Inside a quadcopter's belly a radio receiver has to stand on edge, held against shaking and 20 g landings. It weighs 0.8 g and is 18 mm long, 3.2 mm thick and 11 mm high, in a shrink sleeve. In one side, near the front end, is the socket of its lead; it begins 4.9 mm above the receiver's lower edge and must stay free.

The belly's floor is 1.5 mm thick. Measured from the receiver's middle, y forward, it has two 2 mm holes at y = 4 and y = 8. From y = -2.2 to y = -10.8 the floor is open, over a hollow foot.

Fitting and removal are by hand, without tools or glue. 10,000 craft a year, one in each.

A soft clip does all of this in one piece, so I mould it in TPU.

It is an open tray with a 1 mm floor and walls about 1.1 mm thick. The pocket measures 17.7 x 2.9 mm, 0.3 mm less than the receiver each way, so the walls grip it. At 0.8 g and 20 g the load is only 0.16 N. The tray is 5 mm high, which puts its rim 4 mm above the receiver's lower edge and 0.9 mm below the socket.

Two 2 mm pegs go through the floor's holes. Both sit in the front half, because the floor behind is open. The tray reaches 7.8 mm over that gap and ends 0.8 mm short of its far side, so its rear hangs free; the receiver's middle is 2.2 mm ahead of the gap, over solid floor, so a landing doesn't tip it. Below the 1.5 mm floor each peg swells to a 2.6 mm barb with a tapered end, which squeezes through and catches.

The barbs are undercut by 0.3 mm, little enough for TPU to strip out of the mould without slides.

The model, in FreeCAD:

```python
"""Receiver holder."""

import math
import FreeCAD as App
import Part
from FreeCAD import Vector

GRIP = 0.3  # by which the pocket is smaller than the receiver each way
BELLY_T = 1.5
RX_Y = -33.5
RX_L = 18
RX_T = 3.2
HOLDER_WALL = 1
HOLDER_H = 5
PEG_D = 2
BARB_D = 2.6
PEG_Y = (-25.5, -29.5)


def rounded_rectangle(width, length, radius, z):
    x, y = width / 2 - radius, length / 2 - radius
    up = Vector(0, 0, 1)
    return Part.Wire([
        Part.makeCircle(radius, Vector(x, y, z), up, 0, 90),
        Part.makeLine(Vector(x, y + radius, z), Vector(-x, y + radius, z)),
        Part.makeCircle(radius, Vector(-x, y, z), up, 90, 180),
        Part.makeLine(Vector(-x - radius, y, z), Vector(-x - radius, -y, z)),
        Part.makeCircle(radius, Vector(-x, -y, z), up, 180, 270),
        Part.makeLine(Vector(-x, -y - radius, z), Vector(x, -y - radius, z)),
        Part.makeCircle(radius, Vector(x, -y, z), up, 270, 360),
        Part.makeLine(Vector(x + radius, -y, z), Vector(x + radius, y, z)),
    ])


def make_receiver_holder():
    width, length = RX_T + 2 * HOLDER_WALL, RX_L + 2 * HOLDER_WALL
    inset = HOLDER_H * math.tan(math.radians(0.6))
    bottom = rounded_rectangle(width, length, HOLDER_WALL, 0)
    top = rounded_rectangle(width - 2 * inset, length - 2 * inset, HOLDER_WALL - inset, HOLDER_H)
    holder = Part.makeLoft([bottom, top], True, True)

    pocket_x, pocket_y = RX_T - GRIP, RX_L - GRIP
    holder = holder.cut(
        Part.makeBox(pocket_x, pocket_y, HOLDER_H, Vector(-pocket_x / 2, -pocket_y / 2, HOLDER_WALL))
    )

    pegs = []
    for y in PEG_Y:
        pegs.append(Part.makeCylinder(PEG_D / 2, BELLY_T, Vector(0, y - RX_Y, -BELLY_T)))
        # barbs
        pegs.append(Part.makeCone(PEG_D / 2 - 0.2, BARB_D / 2, 1.4, Vector(0, y - RX_Y, -BELLY_T - 1.4)))
    return holder.multiFuse(pegs).removeSplitter()


result = make_receiver_holder()
Part.show(result)
```
